A cable connector box is screwed to the back of a robot's base, and the joint between them must keep purge air in and booth spray out.

From the centre of the joint:
- The base's face is flat, with an opening 170 x 76 whose middle lies 7 lower.
- The box's rim measures 300 x 160 outside, with 12 mm corners and walls 6 mm thick. It widens to round bosses at the screws.
- Six M6 screws pass through, at 0 and ±139 across and ±69 up and down.
- The gap when tightened is 1 mm.
- The box comes off now and then for a battery change, so the seal must survive refitting.
- Light air pressure, solvent vapour; 200 a year.

A flat seal with six holes needs no mould at this volume, so it is laser cut from NBR sheet. The sheet is 1.2 mm thick and is squeezed to 1 mm, a sixth of its thickness.

The outside is 296 x 156, which keeps the rubber 2 mm inside the box's edge. The inside is 260 x 120, well clear of the cable opening. That makes a frame 18 mm wide with the screws on its middle line: each 6.6 mm hole has at least 5 mm of rubber round it, and the frame is handled in one piece.

Between the screws the box's wall bears on only the outer 4 mm of the frame. This is the narrowest part of the seal, and the place to watch in the leak test.

The part in CadQuery (millimetres):

```python
"""Box gasket."""

import cadquery as cq

BOX_HALF = 150
BOX_Z = (15, 175)
GASKET_SHEET = 1.2
CLEARANCE = {3: 3.4, 4: 4.5, 5: 5.5, 6: 6.6, 8: 9, 10: 11, 12: 13.5}


def oblong(inset, radius):
    """A gasket-thick plate with the box's outline moved inward and its corners rounded."""
    return (
        cq.Workplane("XY")
        .rect(2 * (BOX_HALF - inset), BOX_Z[1] - BOX_Z[0] - 2 * inset)
        .extrude(GASKET_SHEET)
        .edges("|Z")
        .fillet(radius)
    )


BOX_SCREWS = [(y, z) for y in (-139, 0, 139) for z in (-69, 69)]

gasket = (
    oblong(2, 10)
    .cut(oblong(20, 12))
    .cut(cq.Workplane("XY").pushPoints(BOX_SCREWS).circle(CLEARANCE[6] / 2).extrude(GASKET_SHEET))
)

result = gasket
```
